- The part closes a light slot in the rounded corner of a vehicle's sheet-steel shell and lets a status lamp shine through.
- Datum: the corner's vertical centre line, at the slot's mid-height.
- The wall's outside radius is 75 mm and it is 1.5 mm thick. The slot is 17 mm high and runs round the full 90°.
- An LED strip 10 mm high stands behind it, fixed to the vehicle. Its front is at radius 69.4 mm, and it must not be touched when the shell is lifted off.
- The outside should lie flush with the wall, so that nothing catches on it.
- Knocks from hands and boxes; dry indoor air.
- Four per vehicle, 1,600 a year.

A curved, stepped section in 1,600 copies a year suits a small injection mould, and polycarbonate takes the knocks. Smoked material hides the diodes when they are off.

The face is 16.2 mm high, which leaves 0.4 mm above and below in the slot. It reaches radius 75 mm, flush with the wall. Behind the wall, lips 2 mm thick reach 3 mm past the slot's upper and lower edges and give a surface to bond. A push from outside pulls on that bond, so the bond has to hold it.

The back lies at about 71.4 mm, 2 mm clear of the LED strip.

The mould parts at mid-height. From there the face, lips and back all taper by about 0.7°, and the two ends by 1°, so both halves release. Each end stops 1.6 mm short of the slot's end.

The part in FreeCAD (millimetres):

```python
"""Lamp lens."""

import math
import FreeCAD as App
import Part
from FreeCAD import Vector

CORNER_R = 75
SKIN = 1.5
LAMP_H = 17
LENS_LIP = 3
LENS_T = 2
LENS_GAP = 1.6


def outline(points):
    """A flat face through corners (x, y, z)."""
    corners = [Vector(*p) for p in points]
    return Part.Face(Part.makePolygon(corners + corners[:1]))


LENS_R = CORNER_R - SKIN


def make_lamp_lens():
    """A quarter ring about its corner's centre: the face fills the slot, the lips are bonded behind the wall."""
    face, lip, back = LAMP_H / 2 - 0.4, LAMP_H / 2 + LENS_LIP, LENS_R - LENS_T
    half = [(back - 0.15, 0), (back, lip), (LENS_R - 0.04, lip), (LENS_R, face), (CORNER_R - 0.1, face), (CORNER_R, 0)]
    profile = half + [(r, -z) for r, z in half[-2:0:-1]]
    ring = outline([(r, 0, z) for r, z in profile]).revolve(Vector(0, 0, 0), Vector(0, 0, 1), 90)

    # The ends lean in by 1 degree above and below the middle
    far = 2 * CORNER_R
    lean = LENS_GAP + LAMP_H * math.tan(math.radians(1))
    side = [(LENS_GAP, 0), (lean, LAMP_H), (far, LAMP_H), (far, -LAMP_H), (lean, -LAMP_H)]
    along_y = outline([(d, 0, z) for d, z in side]).extrude(Vector(0, far, 0))
    along_x = outline([(0, d, z) for d, z in side]).extrude(Vector(far, 0, 0))
    return ring.common(along_y.common(along_x))


result = make_lamp_lens()
Part.show(result)
```
